- Lid of a small device that passes on steel sleeves one by one. The sleeves are 10 mm in diameter, 20 mm long and stand upright.
- It closes a milled housing, 110 mm long (x = -59 to 51) and 34 mm wide. The corner at x = 51, y = 17 is cut off by 9 mm along x and 6 mm along y, to clear a drum beside it.
- The housing has four M4 threads at x = -46 and 26, y = ±13.
- A slide beneath carries each sleeve from x = 0 to x = 40. The sleeve's top stands 0.15 mm above the housing's upper face.
- A feed tube of 15 mm outside diameter comes down at x = 0. Its end is nominally 3 mm above the housing and is adjusted 2 mm up or down. The lid must guide it throughout. A holder clamps the tube 208 mm above the housing.
- No lubricant; 50 sleeves a minute.
- 100 are needed a year.

A flat lid would stop every sleeve at the edge of the tube's hole, because each stands 0.15 mm proud of the housing. I mill a groove 0.7 mm deep into the underside, from x = 0 to 40, which leaves 0.55 mm above the sleeve. It is 13 mm wide, so a 10 mm sleeve has 1.5 mm at each side. The rest of the underside stays flat and keeps the slide down.

The feed tube decides the thickness. With 8 mm, the tube sits 5 mm deep in its hole, 3 mm when raised and 7 mm when lowered. A 6 mm lid would hold the raised tube by only 1 mm. The hole is 15.1 mm, so the tube slides for adjustment and its end stays centred. The lid alone wouldn't keep the tube upright: 0.1 mm of play over 5 mm of depth lets it lean by 1.1 degrees, or by 1.9 degrees when raised. The holder above does that. Even when lowered, its end stays 0.3 mm above the groove.

The outline follows the housing, with the same cut corner. Four 4.5 mm holes take the M4 screws.

It is milled from 6061-T6: groove, holes and bore from below in one clamping, so they line up, then the top.

The part in OpenSCAD (millimetres):

```openscad
// Escapement cover.

$fn = 96;

TUBE_BORE = 12;
TUBE_SEAT = 15.1;
STROKE = 40;
CYLINDER_X = -59;
COVER_GROOVE = 0.7;
HOUSING_X1 = 51;
HOUSING_W = 34;
HOUSING_COVER_T = 8;
HOUSING_SCREWS = [for (x = [-46, 26], y = [-13, 13]) [x, y]];
SCREW_CLEAR = 4.5;  // M4
eps = 0.01;

// One corner is cut off to clear the drum beside the housing.
module housing_plan() {
    side = HOUSING_W / 2;
    polygon([
        [CYLINDER_X, -side],
        [HOUSING_X1, -side],
        [HOUSING_X1, side - 6],
        [HOUSING_X1 - 9, side],
        [CYLINDER_X, side]
    ]);
}

module groove_plan() {
    hull()
        for (x = [0, STROKE])
            translate([x, 0])
                circle(d = TUBE_BORE + 1);
}

module cover() {
    difference() {
        linear_extrude(HOUSING_COVER_T)
            housing_plan();

        translate([0, 0, -eps])
            cylinder(d = TUBE_SEAT, h = HOUSING_COVER_T + 2 * eps);

        translate([0, 0, -eps])
            linear_extrude(COVER_GROOVE + eps)
                groove_plan();

        for (place = HOUSING_SCREWS)
            translate([place[0], place[1], -eps])
                cylinder(d = SCREW_CLEAR, h = HOUSING_COVER_T + 2 * eps);
    }
}

cover();
```
